Middle shaft of a two-stage belt drive, running at up to 800 rpm. One pulley receives 3.4 N m, the other passes it on. Datum: upper face of the lower bearing, z = 0.

- Bearings 10 × 22 × 6 at z = −6 to 0 and z = 34 to 40. The upper inner ring is pressed on; the lower one must slide to be clamped.
- Pulleys, aluminium, bore 12: the first from z = 1 to 20, the second from z = 20 to 33. Keyways for one common key, 4 × 4.
- Shim ring, bore 10, from z = 0 to 1.
- Lock nut M10 × 0.75, 6 high, below the lower bearing.
- Belt pulls: 250 N at z = 10.5, 100 N at z = 26.5.
- It must come out upward through a 22 mm bore without disturbing the frame.
- Yearly need: 150.

One nut is to clamp everything, so the shaft has a single collar at the top, 16 mm across and 1 mm thick. The force runs from the nut through lower bearing, shim and both pulleys to the collar. For that the 12 mm seat must end short of the shim, and it starts at z = 1.5.

C45 bar is turned and threaded in a collet, and the keyway is milled. The pulleys sit on 11.98 mm. The upper journal is 0.01 mm over the bearing's bore. The lower one is 9.985 mm, within 0.005 mm either way: its bearing's bore may be up to 0.008 mm under 10 mm, and on a plain 10 mm journal the ring would bind. Now it slides, with 0.002 to 0.02 mm of play. The thread's crests, cut to 6g, stay under 9.98 mm and let the ring pass.

The keyway, 28 mm long and 2.5 mm deep, serves both pulleys. The shorter engagement, about 9 mm, carries 500 N on 1.5 mm of height, or 37 MPa on the aluminium. Across the keyway some 9.5 mm of core remain: about 20 MPa in torsion and 31 MPa in bending.

Nothing is wider than the bearing, so the shaft lifts out through its bore.

The part in build123d (millimetres):

```python
"""Idler shaft."""

import math
from build123d import *

PRESS = 0.02  # the pulleys' seat is this much under their bore, so that they slide on
TIGHT = 0.01  # the upper journal is this much over its bearing's bore (k5)
SLIDE = 0.015  # the lower journal is this much under its bearing's nominal bore, within 0.005 either way, so that the ring slides
LEAD = 0.5  # lead-in chamfer
B6900 = (10, 22, 6)
KEY_W = 4
KEY_DEEP = 2.5
IDLER_GAP = 34
IDLER_D = 12
IDLER_KEY = 28
IDLER_COLLAR = 16
IDLER_SHIM = 1
IDLER_TAIL = 6.5


def broken(points):
    """An outline with its chamfers: a corner (a, b, c) is broken by c."""
    out = []
    for k, p in enumerate(points):
        if len(p) == 2:
            out.append(p)
            continue
        for q in (points[k - 1], points[(k + 1) % len(points)]):
            share = p[2] / math.dist(p[:2], q[:2])
            out.append((p[0] + (q[0] - p[0]) * share, p[1] + (q[1] - p[1]) * share))
    return out


def section(points):
    """Half the section of a turned shape, from (diameter, z) or (diameter, z, chamfer)."""
    with BuildSketch(Plane.XZ) as half:
        with BuildLine():
            Polyline(*broken([(p[0] / 2, *p[1:]) for p in points]), close=True)
        make_face()
    return half.sketch


def keyway(d, z, long):
    """A DIN 6885 keyway toward +x in the shaft that is being built."""
    with BuildSketch(Plane.YZ.offset(d / 2 - KEY_DEEP)) as way:
        with Locations((0, z)):
            SlotOverall(long, KEY_W, rotation=90)
    extrude(way.sketch, amount=KEY_DEEP + 1, mode=Mode.SUBTRACT)


def circlip_groove(bore, groove, wide, depth):
    return [(bore, depth - wide), (groove, depth - wide), (groove, depth), (bore, depth)]


IDLER_END, IDLER_STEP, IDLER_RELIEF = -B6900[2] - IDLER_TAIL, IDLER_SHIM + 0.5, (8.8, 1.5)  # relief at the thread's upper end: diameter, width
IDLER_JOURNAL = IDLER_RELIEF[1] / 2 - B6900[2]  # in the relief: thread below, sliding journal above
IDLER_PROFILE = [(0, IDLER_END), (B6900[0], IDLER_END, LEAD), (B6900[0], IDLER_JOURNAL), (B6900[0] - SLIDE, IDLER_JOURNAL), (B6900[0] - SLIDE, IDLER_STEP), (IDLER_D - PRESS, IDLER_STEP, 0.3), (IDLER_D - PRESS, IDLER_GAP - IDLER_SHIM), (IDLER_COLLAR, IDLER_GAP - IDLER_SHIM),
                 (IDLER_COLLAR, IDLER_GAP), (B6900[0] + TIGHT, IDLER_GAP), (B6900[0] + TIGHT, IDLER_GAP + B6900[2], LEAD), (0, IDLER_GAP + B6900[2])]

with BuildPart() as shaft:
    revolve(section(IDLER_PROFILE), Axis.Z)
    revolve(section(circlip_groove(B6900[0] + 1, *IDLER_RELIEF, IDLER_RELIEF[1] - B6900[2])), Axis.Z, mode=Mode.SUBTRACT)
    keyway(IDLER_D, IDLER_GAP / 2, IDLER_KEY)

result = shaft.part
```
